The rod of a robot's spring balancer pulls on the arm through a spherical roller bearing, 40 mm bore and 23 mm wide, that sits in a fork. This shaft carries the bearing. Taking the bearing's middle as zero, the fork's outer leg reaches from 28 to 90 mm with a 50 mm bore, and its inner leg from 25 to 54 mm on the other side with a 40 mm bore. A spacer fills the gap from bearing to inner leg. On the outer side a seal with a 50 mm lip runs from 14.5 to 22.5 mm. The pull varies between 25 and 45 kN while the joint turns through some 180 degrees. The bearing must be greased from outside, and the shaft goes in and comes out on that side too. 1,500 a year.

With both legs holding it, the shaft bends most under the bearing: 45 kN x 37 x 59 / 96 mm = 1,020 N m, or 163 MPa in the 40 mm section. The shaft is fast in the arm and the pull swings some 180 degrees round it, so this bending reverses for life. The shaft is therefore quenched and tempered 42CrMo4, turned, with ground seats.

It has two diameters. The 40 mm end carries the bearing and enters the inner leg. The 50 mm part fills the outer leg and gives the seal its track. The shoulder between them, 11.5 mm from the middle, keeps the bearing's inner ring between itself and the spacer. A 66 mm head stops on the outer leg.

The shoulder's inner corner has a 1 mm radius. The bending there is still 45 kN x 37 / 96 x 47.5 mm = 824 N m, or 131 MPa, and a sharp corner would raise it threefold or more, to some 400 MPa, close to the 450 or so that this steel bears in reversed bending. The radius clears the 1.1 mm chamfer of the bearing's ring, and keeps the peak to some 290 MPa.

A drilled way from the head ends just past the shoulder, so the most heavily bent section stays solid. A 2.5 mm cross hole lets grease out between bearing and seal. The M14 x 1.5 thread at the mouth takes the nipple, and a puller once that is out.

The model, in CadQuery:

```python
"""Ear shaft."""

import cadquery as cq

LIGHT_PRESS = 0.02
PRESS = 0.04
LEAD_IN = 0.6
TAP_DRILL = 12.5
EAR_BEARING_BORE, EAR_BEARING_WIDTH = 40, 23
EAR_SEAL_BORE = 50
NIPPLE_THREAD = 14
BALANCER_Y = -194
FORK_NEAR = -284
SHOULDER_R = 1  # clears the 1.1 chamfer of the bearing's ring

START = -50
SHOULDER = EAR_BEARING_WIDTH / 2
HEAD = BALANCER_Y - FORK_NEAR
END = HEAD + 6

bearing_r = (EAR_BEARING_BORE + LIGHT_PRESS) / 2
seal_r = (EAR_SEAL_BORE + PRESS) / 2
head_r = 66 / 2

# The turned shaft, with a lead-in on every square outside corner
shaft = (
    cq.Workplane("XZ")
    .moveTo(0, START)
    .lineTo(bearing_r - LEAD_IN, START)
    .lineTo(bearing_r, START + LEAD_IN)
    .lineTo(bearing_r, SHOULDER - SHOULDER_R)
    .tangentArcPoint((bearing_r + SHOULDER_R, SHOULDER), relative=False)
    .lineTo(seal_r - LEAD_IN, SHOULDER)
    .lineTo(seal_r, SHOULDER + LEAD_IN)
    .lineTo(seal_r, HEAD)
    .lineTo(head_r - LEAD_IN, HEAD)
    .lineTo(head_r, HEAD + LEAD_IN)
    .lineTo(head_r, END - LEAD_IN)
    .lineTo(head_r - LEAD_IN, END)
    .lineTo(0, END)
    .close()
    .revolve(360, (0, 0), (0, 1))
)

# The grease way: a tapped bore down the axis, met by a cross hole under the seal
drill_r = TAP_DRILL / 2
bore = (
    cq.Workplane("XZ")
    .polyline([
        (0, END - 85 - 0.6 * drill_r),
        (drill_r, END - 85),
        (drill_r, END - 22),
        (NIPPLE_THREAD / 2, END - 22),
        (NIPPLE_THREAD / 2, END + 1),
        (0, END + 1),
    ])
    .close()
    .revolve(360, (0, 0), (0, 1))
)
cross_hole = cq.Workplane("XZ", origin=(0, 0, 14)).circle(2.5 / 2).extrude(-(EAR_SEAL_BORE / 2 + 1))

result = shaft.cut(bore).cut(cross_hole)
```
